We need the bracket on which a drone's rotor arm folds. Datum is the centre of its pad on the frame: u towards the folding side, v parallel to the hinge pin, w outward, all in mm.

The frame has M5 threads at u ±18, v ±18, 6.1 mm dowel sockets 3.5 deep at u −36 and +32, and a 25 mm cable way in the centre. The arm's root is 56 high over its shims and stops against you at w 7. Its 8 mm pin, with a 65 mm shoulder, lies at u 34, w 19; the arm folds through 134°.

A latch link with a 7 mm thick eye turns on a 6 mm pin at u −39, w 17. It pulls 2.5 kN, swings open 20° away from the arm, and must then stay out of the fold. Rotor thrust can pull either end of the hinge pin with 3.9 kN along w. Spray and dust reach everything. Yearly need: 80,000.

The root needs two parallel cheeks, one flat stop and pins truly in line. I cast the fork in A380, then mill the cheeks and ream the pin holes.

The cheeks stand 56.4 mm apart, which leaves the 56 mm root 0.4 mm of play. Spot faces 65 mm apart match the pin's shoulder, so each cheek is 4.3 mm thick there. The hole's chamfer leaves 3.8 mm of that, so at 3.9 kN the pin bears on it with 3,900 / (8 × 3.8) = 128 MPa, below the alloy's yield of about 160 MPa. Ribs stiffen the cheeks outside.

The base is 7 mm thick, with countersinks that keep the screw heads flush with the stop. Two dowels, 3 mm long, are cast on and place the fork.

Two lugs, about 8.5 mm apart at the pin, hold the link's eye. Beside them a bridge stops the open link at 20°, and a 40 mm post keeps it from dropping into the fold.

The part in CadQuery (millimetres):

```python
"""Hinge fork."""

import math
import cadquery as cq

HINGE_AT = (19, 34)
HINGE_D = 8
FORK_BASE, FORK_GAP, FORK_SPAN, FORK_L = 7, 56.4, 65, 54
FORK_SCREWS = [(u, v) for u in (-18, 18) for v in (-18, 18)]
FORK_DOWELS, DOWEL_D, DOWEL_L, CABLE_WAY = [(-36, 0), (32, 0)], 6, 3, 25
SHIM_T = 1
LATCH_AT = (17, -39)
LATCH_ROD = 6
LINK_STOP = 7.4
LATCH_PRESS = 0.02
LINK_POST = 40
LINK_OPEN = 20
CLEAR = {3: 3.4, 4: 4.5, 5: 5.5, 8: 8.4}


def tan(angle):
    return math.tan(math.radians(angle))


def polar(r, angle):
    return r * math.cos(math.radians(angle)), r * math.sin(math.radians(angle))


SIDES = (1, -1)
PIN_SPOT, LATCH_SPOT = HINGE_AT[::-1], LATCH_AT[::-1]  # on the fork, z runs along the arm
SPOT_FACE, LUG_GAP, LUG_SPAN = 14, 7.6, 20


def across_section(points):
    """A bar along x from its (y, z) corners."""
    return cq.Workplane("YZ", origin=(-30, 0, 0)).polyline(points).close().extrude(80)


def fork_casting():
    half, inner = FORK_SPAN / 2 + 0.9, FORK_GAP / 2 - 1.3
    mouth = [(FORK_GAP / 2 + SHIM_T, FORK_L), (inner + (FORK_L - 4) * tan(1), FORK_L - 4)]  # leads the root and its shims in
    cheek_face = (
        cq.Sketch()
        .polygon([(-28, 0), (44, 0), (43.3, 26), (24, FORK_L), (-6, FORK_L), (-27.7, 12), (-28, 0)])
        .vertices(">>X[-2]").fillet(10).reset()
        .vertices(">Y").fillet(6).reset()
    )
    cheek = (
        cq.Workplane("XZ").placeSketch(cheek_face).extrude(-half)
        .intersect(across_section([(inner, 0), (half, 0), (half - FORK_L * tan(1), FORK_L), *mouth]))
    )
    ribs = (
        cq.Workplane("XY")
        .pushPoints([(x, half + 2) for x in (-4, 8, 20)])
        .rect(4.5, 12)
        .extrude(FORK_L - 6, taper=1)
        .intersect(across_section([(inner + 2, 0), (half + 4.5, 0), (half - 1.5, FORK_L - 6), (inner + 2, FORK_L - 6)]))
    )
    cheek = cheek.union(ribs)

    x, z = LATCH_SPOT
    lug_face = (
        cq.Sketch()
        .polygon([(x - 8, 1), (x + 9.5, 1), (x + 8.5, z + 7), (x - 7, z + 7), (x - 8, 1)])
        .vertices(">>X[1]").fillet(6.5).reset()
    )
    lug = (
        cq.Workplane("XZ").placeSketch(lug_face).extrude(-20)
        .intersect(
            cq.Workplane("XY")
            .moveTo(x, (LUG_GAP + LUG_SPAN) / 4)
            .rect(40, (LUG_SPAN - LUG_GAP) / 2)
            .extrude(30, taper=1.5)
        )
    )

    base_face = (
        cq.Sketch()
        .polygon([(38, -half + 1), (38, half - 1), (-27, half - 1), (-50, 12), (-50, -12), (-27, -half + 1), (38, -half + 1)])
        .vertices("not <X").fillet(1).reset()
        .vertices("<X").fillet(4).reset()
    )
    fork = cq.Workplane("XY").placeSketch(base_face).extrude(FORK_BASE, taper=2)
    for side in (cheek, lug):
        fork = fork.union(side).union(side.mirror("XZ"))

    across, along = polar(1, LINK_OPEN)
    top = z + (LINK_STOP * across - LATCH_ROD / 2) / along  # the open latch's bolt lies on this bridge
    x0, x1 = x - 10.8, x - LINK_STOP + top * tan(1)
    bridge = cq.Workplane("XY").moveTo((x0 + x1) / 2, 0).rect(x1 - x0, 16).extrude(top, taper=1)
    x0, x1 = x + LINK_STOP - 0.3, x + 11.1
    post = cq.Workplane("XY").moveTo((x0 + x1) / 2, 0).rect(x1 - x0, 14).extrude(LINK_POST, taper=1)  # keeps the loose link from falling into the fold
    dowels = (
        cq.Workplane("YX")
        .pushPoints([(v, u) for u, v in FORK_DOWELS])
        .circle(DOWEL_D / 2)
        .extrude(DOWEL_L, taper=2)
    )
    cable_way = cq.Workplane("YX", origin=(0, 0, FORK_BASE)).circle(CABLE_WAY / 2 + 2).extrude(FORK_BASE, taper=2)
    return fork.union(bridge).union(post).union(dowels).cut(cable_way)


def cross_bore(spot, d, sink, span):
    """A bore along y, countersunk at both ends of the span."""
    r, rim, end = d / 2, sink / 2, span / 2
    neck = end - (rim - r)
    return (
        cq.Workplane("XY", origin=(spot[0], 0, spot[1]))
        .polyline([(0, -45), (rim, -45), (rim, -end), (r, -neck), (r, neck), (rim, end), (rim, 45), (0, 45)])
        .close()
        .revolve(360, (0, 0, 0), (0, 1, 0))
    )


fork = fork_casting()

# cheek faces
fork = fork.cut(
    cq.Workplane("XY", origin=(0, 0, FORK_BASE))
    .pushPoints([(10.5, end * (13 + FORK_GAP / 2) / 2) for end in SIDES])
    .rect(79, FORK_GAP / 2 - 13)
    .extrude(FORK_L + 1 - FORK_BASE)
)

# hinge pin and latch rod
fork = fork.cut(cross_bore(PIN_SPOT, HINGE_D, HINGE_D + 1, FORK_SPAN))
fork = fork.cut(cross_bore(LATCH_SPOT, LATCH_ROD - LATCH_PRESS, LATCH_ROD + 1, 19))
for end in SIDES:
    fork = fork.cut(
        cq.Workplane("XZ", origin=(0, end * FORK_SPAN / 2, 0))
        .moveTo(*PIN_SPOT)
        .circle(SPOT_FACE / 2)
        .extrude(-end * 12.5)
    )

# screws
fork = (
    fork.copyWorkplane(cq.Workplane("XY", origin=(0, 0, FORK_BASE)))
    .pushPoints(FORK_SCREWS)
    .cskHole(CLEAR[5], 11.2, 90)
)

result = fork
```
